Design the bracket by which a crane lifts a 14.1 t rail cart at four points, and which also props the deck's edge. It stands upright in the corner between a girder's side wall and the deck's underside; the deck reaches 160 mm out from the wall. A seam runs along that corner. A 12 mm reinforcing plate is welded to one face, with a 60 mm eye centred 92 mm out from the wall and 62 mm below the deck. Slings lead outward past the deck's edge. On a stiff frame two of the four may carry everything, 69 kN upward each. Eighty are made a year, for outdoor use.

Two brackets may carry the whole cart, so each is sized for 69 kN. It is a flat rib, laser cut from 20 mm S235 and welded to wall and deck.

It stands 150 mm out, 10 mm inside the deck's edge, and is 270 mm high. At the wall, 255 mm of that height is welded. The upward pull acts 92 mm out, so bending there is at most 69,000 x 92 / (20 x 255² / 6) = 29 MPa. The sling's outward pull of 77 kN adds 77,000 / (20 x 255) = 15 MPa.

The outer edge stays straight for 120 mm, as deep as the eye needs, and then tapers to a 50 mm toe, since the moment falls away there. The 60 mm eye lines up with the reinforcing plate's. A sling whose middle line just clears the deck's edge leans 48 degrees and pulls with 103 kN; a thick shackle must lean further, and there is reserve for that. With 20 of the 32 mm, the rib takes 64 kN; the 28 mm outside the eye then shears at 64,000 / (2 x 28 x 20) = 57 MPa. The inner top corner is cut by 15 mm to let the seam through.

The model, in CadQuery:

```python
"""Lifting rib."""

import cadquery as cq

THICK = 20
WEB_T = 15
RIB_W = 150
RIB_H = 270
LIFT_NOSE = 120
LIFT_TOE = 50
EYE_D = 60
EYE_OUT = 92
EYE_DOWN = 62


def rib_corners(nose, toe):
    return [(0, -WEB_T), (0, -RIB_H), (toe, -RIB_H), (RIB_W, -nose), (RIB_W, 0), (WEB_T, 0)]


result = (
    cq.Workplane("XY")
    .polyline(rib_corners(LIFT_NOSE, LIFT_TOE))
    .close()
    .moveTo(EYE_OUT, -EYE_DOWN)
    .circle(EYE_D / 2)
    .extrude(THICK / 2, both=True)
)
```
